On the left of a driverless truck, an upright carries one end of a sensor beam and hides two of its leads, 5 and 6 mm thick. Heights are from the floor. It stands on a foot plate whose top is at 685.4, and a 1.9 mm cap closes it at 1840. The beam is a hollow section 80 deep and 130 high, from 1710 to 1840, and butts against the upright's inner face. The leads pass from the beam's hollow into the upright at 1775, and leave again at 740, through grommets for 20 mm holes. A person may lean on the beam with 300 N, lengthwise or sideways, shared by two uprights. One per truck, 200 a year.

A closed tube is post and cable duct at once. Standard rectangular tube of 80 x 20 x 2 in S235 matches the beam's depth of 80, so the two weld flush, and its 16 mm hollow takes both leads.

Half the lean is 150 N. Lengthwise the post is a cantilever: 150 N x 1.09 m = 163 N m, or 24 MPa. Sideways the tube is thin, but foot and beam hold both its ends, so the moment is only 150 x 1.025 / 2 = 77 N m. That is 28 MPa at the foot, and about 44 at the lower cable holes, which take 40 mm out of one wall. The beam moves little over 2 mm.

It is sawn to 1152.7 mm, square at both ends for foot and cap. Four 20 mm holes are drilled in the inner face, two at each height and 32 apart, so each lead has its own grommet. The outer face stays plain.

The model, in OpenSCAD:

```openscad
// Left post.

$fn = 96;

T2 = 1.9;
T13 = 12.7;
SIDES = [-1, 1];  // rear, front
DECK_T = T13;
DECK_Z = 660;
DECK_TOP = DECK_Z + DECK_T;
POST = [80, 20];
POST_WALL = 2;
PORTAL_TOP = 1840;
POST_Z = DECK_TOP + T13;
POST_CABLE_HOLE = 20;
POST_CABLE_X = 16;
POST_CABLE_Z = 740;
PORTAL_BEAM = [80, 130];
PORTAL_MID = PORTAL_TOP - PORTAL_BEAM[1] / 2;
eps = 0.01;

module rounded_rectangle(size, radius) {
    offset(r = radius)
        square([size[0] - 2 * radius, size[1] - 2 * radius], center = true);
}

module tube() {
    translate([0, 0, POST_Z])
        linear_extrude(height = PORTAL_TOP - POST_Z - T2)
            difference() {
                rounded_rectangle(POST, 2 * POST_WALL);
                rounded_rectangle([POST[0] - 2 * POST_WALL, POST[1] - 2 * POST_WALL], POST_WALL);
            }
}

difference() {
    tube();
    for (z = [POST_CABLE_Z, PORTAL_MID], s = SIDES)
        translate([s * POST_CABLE_X, -POST[1] / 2 - eps, z])
            rotate([-90, 0, 0])
                cylinder(d = POST_CABLE_HOLE, h = POST_WALL + 2 * eps);
}
```
